Fifty a year are needed of the block that carries a robot's camera head on its wrist. Datum: the pan axis and the joint face with the lid above, z up, in mm. The lid, sealed by a flat gasket, has M3 threads at x 28, y ±28 and x -18, y ±36. From it hangs the pan drive, 52 across, down to z -13; cables must pass beneath it. The wrist's spigot, 53.7 × 75.7 with rounded corners, is centred at x -56.5 and rises from z -34.7 to -12.7. A slot along x, 13 wide and 8 deep in the middle of its top, lets the cables out. It has M3 threads on its outer side at y ±12, z -27.7 and -19.7. A joint barrel of 41 radius turns under the block, about an axis along x at z -76.7, between x -25.5 and 34.5. Its link, as wide and 82 deep, leaves it toward +y and rises to 13° above level. Head and sensor weigh 5 kg, centred about 100 above the lid face, and may lean right over. It works in rain.

The pan axis lies 56.5 mm to the side of the wrist's spigot, so the block is a bridge as well as a housing. The load is small: 5 kg leaning right over at 100 mm makes 5 N m at the lid. At the neck's foot, 135 mm from the weight, it is 6.6 N m, with 2.8 N m of twist from the offset. The shape follows from what has to fit in, and at 50 a year I mill it from 6061-T6.

A neck, 60 × 82 mm outside with 3 mm walls, slips over the spigot. Countersunk M3 screws hold it from the side. The 0.15 mm of play round the spigot would let rain in, at the foot and past these screws, so the neck is bonded on with epoxy all round, and the screws are set in it too. Above it the block widens to 129 × 85 mm, with its underside at z -23, which leaves 12.7 mm over the turning barrel. The barrel's link comes closer: at its full 13° it passes 1.8 mm under the block's edge at y 42.5.

The room inside joins a 70 mm circle round the drive to the neck's opening. Its floor is 3 mm thick and lies 7 mm below the drive, so the cables run flat underneath.

The lid's screws come from below, with their heads sunk 5 mm. They stand outside the room, so the gasket seals inside them and none of them needs sealing.

The part in FreeCAD (millimetres):

```python
"""Pan block. x and y are measured from the pan axis, z from the floor under the robot: the joint face with the lid lies at z = 686."""

import math
import FreeCAD as App
import Part
from FreeCAD import Vector

CLEAR = {2.5: 2.9, 3: 3.4, 4: 4.5, 5: 5.5, 6: 6.6, 8: 9}
SPOTFACE = {3: 6, 4: 8, 5: 9, 6: 11}
SUNK_HEAD = 2.24


def corners_of(u, v, about=(0, 0)):
    return [(about[0] + a * u, about[1] + b * v) for a, b in ((1, 1), (-1, 1), (-1, -1), (1, -1))]


def across(points):
    """Points and their mirror images across v = 0; half an outline gives the whole."""
    return [*points, *((p[0], -p[1], *p[2:]) for p in points[::-1] if p[1])]


ARM_X, SHOULDER, LINK, STOWED, LINK_GAP = -44, (-61, 513), 395, 7, 1
ELBOW = (SHOULDER[0] + LINK * math.cos(math.radians(STOWED)), SHOULDER[1] + LINK * math.sin(math.radians(STOWED)))
WRIST = (SHOULDER[0], 2 * ELBOW[1] - SHOULDER[1])
LINK_R, LINK_W, LINK_ROUND, LINK_WALL = 41, 60, 23, 3
KNUCKLE = 42
SPIGOT_BOLTS = corners_of(4, 12, (53, 0))
HEAD_X = -18
BLOCK_Z = 663
BLOCK_SPLIT = 686
BLOCK_HALF = 42.5
BLOCK_FLOOR = 666
BLOCK_END = ARM_X - LINK_GAP / 2 - LINK_W - HEAD_X
BLOCK_BOLTS, BLOCK_SEAT = across([(28, 28), (-18, 36)]), 668


def rounded_slab(x0, x1, half, z0, z1, radius0, radius1):
    """A slab from x0 to x1, as wide as half to each side; its upright edges are rounded by radius0 at x0 and radius1 at x1."""
    solid = Part.makeBox(x1 - x0, 2 * half, z1 - z0, Vector(x0, -half, z0))
    for x, radius in ((x0, radius0), (x1, radius1)):
        upright = [e for e in solid.Edges
                   if abs(e.CenterOfMass.x - x) < 1e-4 and abs(abs(e.CenterOfMass.y) - half) < 1e-4]
        solid = solid.makeFillet(radius, upright)
    return solid


def countersunk(size, x0, x1, at):
    """Cutters along +x, with their heads at x0."""
    head, hole = SUNK_HEAD * size / 2, CLEAR[size] / 2
    along = Vector(1, 0, 0)
    cutters = []
    for y, z in at:
        cutters.append(Part.makeCone(head, hole, head - hole, Vector(x0, y, z), along))
        cutters.append(Part.makeCylinder(hole, x1 - x0, Vector(x0, y, z), along))
    return cutters


def counterbored(size, z0, seat, z1, at):
    """Cutters along +z, with their spotfaces from z0 to seat."""
    cutters = []
    for x, y in at:
        cutters.append(Part.makeCylinder(SPOTFACE[size] / 2, seat - z0, Vector(x, y, z0)))
        cutters.append(Part.makeCylinder(CLEAR[size] / 2, z1 - z0, Vector(x, y, z0)))
    return cutters


def neck(less, z0, z1):
    radius = LINK_ROUND - less
    return rounded_slab(BLOCK_END + less, BLOCK_END + LINK_W - less, LINK_R - less, z0, z1, radius, radius)


def block_room():
    height = BLOCK_SPLIT - BLOCK_FLOOR
    disc = Part.makeCylinder(35, height, Vector(0, 0, BLOCK_FLOOR))
    passage = Part.makeBox(50, 54, height, Vector(-55, -27, BLOCK_FLOOR))
    return disc.fuse(passage)


foot = WRIST[1] + KNUCKLE
block = rounded_slab(BLOCK_END, BLOCK_HALF, BLOCK_HALF, BLOCK_Z, BLOCK_SPLIT, LINK_ROUND, 25)
block = block.fuse(neck(0, foot, BLOCK_Z)).removeSplitter()
block = block.cut(neck(LINK_WALL, foot, BLOCK_SPLIT))
block = block.cut(block_room()).removeSplitter()
for cutter in counterbored(3, BLOCK_Z, BLOCK_SEAT, BLOCK_SPLIT, BLOCK_BOLTS):
    block = block.cut(cutter)
for cutter in countersunk(3, BLOCK_END, BLOCK_END + LINK_WALL, [(v, WRIST[1] + u) for u, v in SPIGOT_BOLTS]):
    block = block.cut(cutter)

result = block.removeSplitter()
Part.show(result)
```
